An 80 g toy quadcopter lands on four of these, one under each motor cup, and a bad landing puts 20 N on a single one. The cup's floor is 1.2 mm thick, flat over a diameter of 7.2 mm underneath, with a 3.0 mm hole on the axis and three slots, 1.6 mm wide, that run outward from 2.4 mm off the axis; above it is a chamber 5.6 mm wide, closed 3.2 mm above the floor's underside by the motor, whose two 0.5 mm leads come out 1.8 mm off the axis and turn outward. It goes in by hand from below before the motor does, must stay in when the craft is dragged over carpet, and is needed 800,000 times a year.

A soft bumper that holds itself in a plain hole suits a thermoplastic elastomer: it cushions the cup and squeezes through the floor. The body is 6 mm wide at the shoulder, within the flat of the cup, and stands 3.3 mm below it. The shoulder spans the inner 0.6 mm of each slot and bears on the floor between them. It narrows to a rounded tip, so that it slides over carpet instead of catching.

The stem is 2.96 mm thick and as long as the floor is deep, 1.2 mm, so the foot can't rattle. Above it a barb stands out by 0.35 mm a side beyond the hole, with a square underside to hold and a taper to enter. The taper ends 2 mm wide and 0.4 mm below the motor, which leaves the leads room to turn.

The barb is an undercut. Two slides in the mould form the stem beneath it, and the mould parts at the shoulder.

The model, in FreeCAD:

```python
"""Foot. A soft bumper; its barbed stem snaps through the floor of the motor cup. z = 0 is the foot's tip; the underside of that floor is at Z_POD."""

import math

import FreeCAD as App
import Part
from FreeCAD import Vector

FLAT = 1.2
Z_POD = 3.3
FOOT_D = 6
STEM_D, FOOT_BARB = 3, 0.35
TIP_R = 2.2


def tip_point(angle):
    a = math.radians(angle)
    return Vector(TIP_R * math.sin(a), 0, TIP_R * (1 - math.cos(a)))


top = Z_POD + FLAT
tip = Part.Arc(tip_point(0), tip_point(30), tip_point(60)).toShape()
outline = Part.makePolygon([
    tip_point(60),
    Vector(FOOT_D / 2, 0, Z_POD),
    Vector(STEM_D / 2 - 0.02, 0, Z_POD),
    Vector(STEM_D / 2 - 0.02, 0, top),
    Vector(STEM_D / 2 + FOOT_BARB, 0, top),
    Vector(STEM_D / 2 + FOOT_BARB, 0, top + 0.3),
    Vector(1, 0, top + 1.6),
    Vector(0, 0, top + 1.6),
    Vector(0, 0, 0),
])
profile = Part.Face(Part.Wire([tip] + outline.Edges))
foot = profile.revolve(Vector(0, 0, 0), Vector(0, 0, 1), 360)

result = foot
Part.show(result)
```
